Design the upper horizontal member of a mattress tester's beam; one is needed at the front and one at the rear. Measured from its middle, it rests on posts at ±1,460 mm and on uprights at ±440 mm, each with two M8 threads 40 mm apart along the beam. Cross members butt against its inner side at -1,460, -1,360, 440, 1,040 and 1,460 mm, each with two M8 threads 40 mm apart vertically. Flat plates carrying the guides of a 130 kg moving assembly lie on top and are held by M8 screws at -1,385, -1,330, 345 and 520 mm, so nothing may stand proud there. The portal is 3,000 mm long overall, and 80 pieces are made each year.

A plate lies over the joint at 440 mm, so the screw heads there must disappear. Slotted 40 x 80 profile in 6063 does that without milling: a 14 mm opening through the slot's lips lets an M8 head down to the slot floor, 12.2 mm deep. An 8 mm head then ends 4.2 mm below the face.

Eight 9 mm holes run down through the 80 mm height to posts and uprights. Ten more cross the 40 mm depth to the cross members. Where both meet at one joint, their axes are 20 mm apart along the beam, which leaves 11 mm between the holes.

I open the cross holes for heads on both faces. Only one face needs it, but the same piece then serves front and rear, with one drilling jig. The plates' screws go into nuts in the top slot, so they need no holes. The ends are plain saw cuts.

The model, in CadQuery:

```python
"""Top chord. It runs along z from its end at -1,500 mm, so its middle lies at z = 1500; x points up."""

import cadquery as cq

CELL = 40
WIDE = 2 * CELL
SLOT_OPEN, SLOT_LIP, SLOT_ROOM, SLOT_DEEP, SLOT_FLOOR = 8.2, 4.5, 20, 12.2, 13.2
PROFILE_WALL, PROFILE_CORNER, CORE_D = 1.8, 3, 6.8
HEAD_WAY = 14
LENGTH = 3000
POST_X = LENGTH / 2 - CELL
SPACER_X = 440
CROSS_XS = (-POST_X, -1360, SPACER_X, 1040, POST_X)
CLEAR = {3: 3.4, 4: 4.5, 5: 5.5, 6: 6.6, 8: 9, 10: 11, 12: 13.5}
SIDES = (-1, 1)
CORES = [s * CELL / 2 for s in SIDES]


def profile(length):
    """The extruded profile, two cells wide along x, with slot 8 on every side of a cell."""
    half = CELL / 2
    knee = SLOT_DEEP - (SLOT_ROOM - SLOT_FLOOR) / 2
    flank = [(SLOT_OPEN / 2, 0), (SLOT_OPEN / 2, -SLOT_LIP), (SLOT_ROOM / 2, -SLOT_LIP), (SLOT_ROOM / 2, -knee), (SLOT_FLOOR / 2, -SLOT_DEEP)]
    slot = [(-u, v) for u, v in flank] + flank[::-1]
    slots = [cq.Location((c, s * half, 0), (0, 0, 1), 90 - 90 * s) for c in CORES for s in SIDES]
    slots += [cq.Location((s * WIDE / 2, 0, 0), (0, 0, 1), -90 * s) for s in SIDES]
    neck, waist = half - SLOT_ROOM / 2 - PROFILE_WALL, SLOT_DEEP
    side = [(neck, PROFILE_WALL - half), (neck, -10.4), (waist, -6.4), (waist, 6.4), (neck, 10.4), (neck, half - PROFILE_WALL)]
    middle = side + [(-u, -v) for u, v in side]
    section = (
        cq.Sketch()
        .rect(WIDE, CELL)
        .vertices()
        .fillet(PROFILE_CORNER)
        .reset()
        .push(slots)
        .polygon(slot + slot[:1], mode="s")
        .reset()
        .push([(c, 0) for c in CORES])
        .circle(CORE_D / 2, mode="s")
        .reset()
        .polygon(middle + middle[:1], mode="s")
        .reset()
    )
    void = half - SLOT_ROOM / 2 - 2 * PROFILE_WALL
    voids = (
        cq.Workplane("XY")
        .rarray(WIDE - 2 * PROFILE_WALL - void, CELL - 2 * PROFILE_WALL - void, 2, 2)
        .rect(void, void)
        .extrude(length)
        .edges("|Z")
        .fillet(1)
    )
    return cq.Workplane("XY").placeSketch(section).extrude(length).cut(voids)


def connect(body, plane, mouths, through):
    """A screw passes the profile; its head lies on the slot's floor."""
    return body.copyWorkplane(plane).pushPoints(mouths).cboreHole(CLEAR[8], HEAD_WAY, SLOT_LIP + 1, through)


TOP_CHORD_HOLES = [(0, LENGTH / 2 + s * x + c) for s in SIDES for x in (POST_X, SPACER_X) for c in CORES]
TOP_CHORD_POINTS = [(c, LENGTH / 2 + x) for x in CROSS_XS for c in CORES]

chord = profile(LENGTH)
# Holes through the profile's 80
chord = connect(chord, cq.Workplane("YZ", origin=(CELL, 0, 0)), TOP_CHORD_HOLES, WIDE)
# Holes through the profile's 40, from both sides
chord = connect(chord, cq.Workplane("ZX", origin=(0, CELL / 2, 0)), [(z, x) for x, z in TOP_CHORD_POINTS], CELL / 2)
chord = connect(chord, cq.Workplane("XZ", origin=(0, -CELL / 2, 0)), TOP_CHORD_POINTS, CELL / 2)

result = chord
```
